Spray and dust must not fall into the top of a tall sheet cover on an engraver's moving head. Take the roof line as zero height, and measure depth to the rear from the plane of the cover's lower front. The side sheets are 1.5 mm thick and 280 mm apart outside, and end 65 mm below the roof line. The front sheet leans back 3 degrees, with its inner face 14 mm forward of the plane at the roof line. Its upper corners are cut from 98 mm either side of the middle down to 140 mm at the side sheets. At the roof line it is also cut away for 92 mm either side of the middle. A recessed panel of 1.5 mm sheet closes that opening; its rear face is at zero depth, and its top edge is 1.7 mm down. At the back, a 20 mm aluminium plate fills the depth from 170 to 190 mm, and its top is 110 mm down. The space above it is open. Build quantity: 240 yearly.

Roof, two slanted shoulders and the missing piece of back wall can all come from one sheet with three folds, so the only seams are at its edges and under the roof, where the recessed panel meets it. I use 1.5 mm DC01 like the rest of the cover, cut by laser, welded in and powder coated.

The flat top is about 193 mm wide. Either side folds down by 57 degrees and reaches the side sheets 65 mm lower, following the cut corners of the front. The shoulders' front edges are cut at a slant, because the front sheet leans 3 degrees and moves forward as they descend.

The back folds straight down. It widens along the shoulders to 276.8 mm, which fits between the side sheets, and ends 106.5 mm under the roof line. That leaves 3.5 mm above the aluminium plate, so the cover can be lifted on and off without scraping it. Water runs off the shoulders to the outside of the cover.

The two rear corners need edges that run past the folds. If the shoulders ended at the roof's rear fold line, 185 mm deep, they would stop 2 mm short of the back's inner face. With the back's slanted edges starting at the ends of its fold, also about 2 mm short, a slot of about 2.7 mm would be left at each corner. A back only 274 mm wide would leave 1.5 mm more beside each side sheet. That is too wide to weld in 1.5 mm sheet and would let spray in. So the shoulders run on by 1.9 mm, and the back's slanted edges follow their inner faces. This leaves 0.1 mm to weld at the shoulders and at the side sheets. Where the folds meet at the top of each corner, a hole about 3 mm wide and 4 mm long remains, which the welder fills with filler rod over a copper bar.

The model, in OpenSCAD:

```openscad
// Head crown.

$fn = 96;

THIN = 1.5;
THICK = 3;
BEND_R = 2;
SEAM = 0.1; // root gap of a welded corner
RAM_L = 1525;
RAM_FACE = 80;
RAM_T = 20;
RAM_BACK = RAM_FACE + RAM_T;
SHELL_Y = -90;
SHELL_Z = 80;
SHELL_H = 1555;
SHELL_HALF = 140;
SHELL_DEEP = RAM_BACK - THIN - SHELL_Y;
WAIST = 712;
WAIST_RISE = 60;
UPPER_SLOPE = 3;
LOWER_SLOPE = 7;
CROWN_H = 65;
CROWN_ANGLE = 57;
LAP = 1; // overlap of a fold with its sheet, and of cutting outlines
ROOT = -2 * (BEND_R + THIN); // flange outlines start behind the bend

// An outline from its right half.
function symmetric(half) =
    concat(half, [for (i = [len(half) - 1 : -1 : 0]) [-half[i][0], half[i][1]]]);

// From the outer corner of a fold to where its flat ends.
function setback(t, angle = 90) = (BEND_R + t) * tan(angle / 2);

// The flat length of a slanted flange whose inner face drops by rise.
function bevel_length(rise, angle) = (rise - BEND_R * (1 - cos(angle))) / sin(angle);

// How far a slanted flange reaches out.
function bevel_reach(rise, angle) =
    BEND_R * sin(angle) + bevel_length(rise, angle) * cos(angle);

// How far the inside of the front sheet stands forward at height z above the cover's lower edge, less the weld gap.
function under_mask(z) =
    let (slope = z > WAIST ? UPPER_SLOPE : LOWER_SLOPE)
    WAIST_RISE - abs(z - WAIST) * tan(slope) - THIN / cos(slope) - SEAM;

// Section of a sheet folded down by angle, with a flat of the given length.
module fold(t, angle, length) {
    steps = $fn / 4;
    outer = [for (i = [0 : steps]) let (a = angle * i / steps)
        [(BEND_R + t) * sin(a), (BEND_R + t) * cos(a) - BEND_R]];
    inner = [for (i = [steps : -1 : 0]) let (a = angle * i / steps)
        [BEND_R * sin(a), BEND_R * cos(a) - BEND_R]];
    run = length * [cos(angle), -sin(angle)];
    polygon(concat([[-LAP, 0], [-LAP, t]], outer,
                   [outer[steps] + run, inner[0] + run], inner));
}

// A flange folded down from an edge along x, on its +y side.
// shape is its outline from the middle of the edge; the flat starts at v = 0.
module flange(t, angle, length, shape) {
    intersection() {
        rotate([90, 0, 90])
            linear_extrude(2 * SHELL_HALF, center = true)
                fold(t, angle, length + LAP);
        translate([0, 0, -BEND_R])
            rotate([-angle, 0, 0])
                translate([0, 0, -2 * LAP])
                    linear_extrude(BEND_R + t + 3 * LAP)
                        polygon(shape);
    }
}

length = bevel_length(CROWN_H - THIN, CROWN_ANGLE);
reach = bevel_reach(CROWN_H - THIN, CROWN_ANGLE);
half = SHELL_HALF - THIN - reach + 0.3;
front = -under_mask(SHELL_H);
rear = SHELL_DEEP - setback(THIN);
deep = (rear - front) / 2;
lean = (CROWN_H - 2) * tan(UPPER_SLOPE);
drop = SHELL_Z + SHELL_H - RAM_L - THICK - 4;
wide = SHELL_HALF - THIN - SEAM;
over = BEND_R - SEAM; // the shoulders run on past their folds, up to the back
edge = half + BEND_R / sin(CROWN_ANGLE); // from here the back follows the shoulders' inner faces

module shoulder() {
    translate([half, (front + rear) / 2, -THIN])
        rotate([0, 0, -90])
            flange(THIN, CROWN_ANGLE, length, [
                [-deep, ROOT], [deep, ROOT], [deep, 0],
                [deep + lean, length], [-deep - over, length],
                [-deep - over, 0], [-deep, 0]
            ]);
}

module back() {
    translate([0, rear, -THIN])
        flange(THIN, 90, drop, symmetric([
            [half, ROOT], [half, 0], [edge, 0],
            [wide, (wide - edge) * tan(CROWN_ANGLE)], [wide, drop]
        ]));
}

union() {
    translate([-half, front, -THIN])
        cube([2 * half, rear - front, THIN]);
    shoulder();
    mirror([1, 0, 0]) shoulder();
    back();
}
```
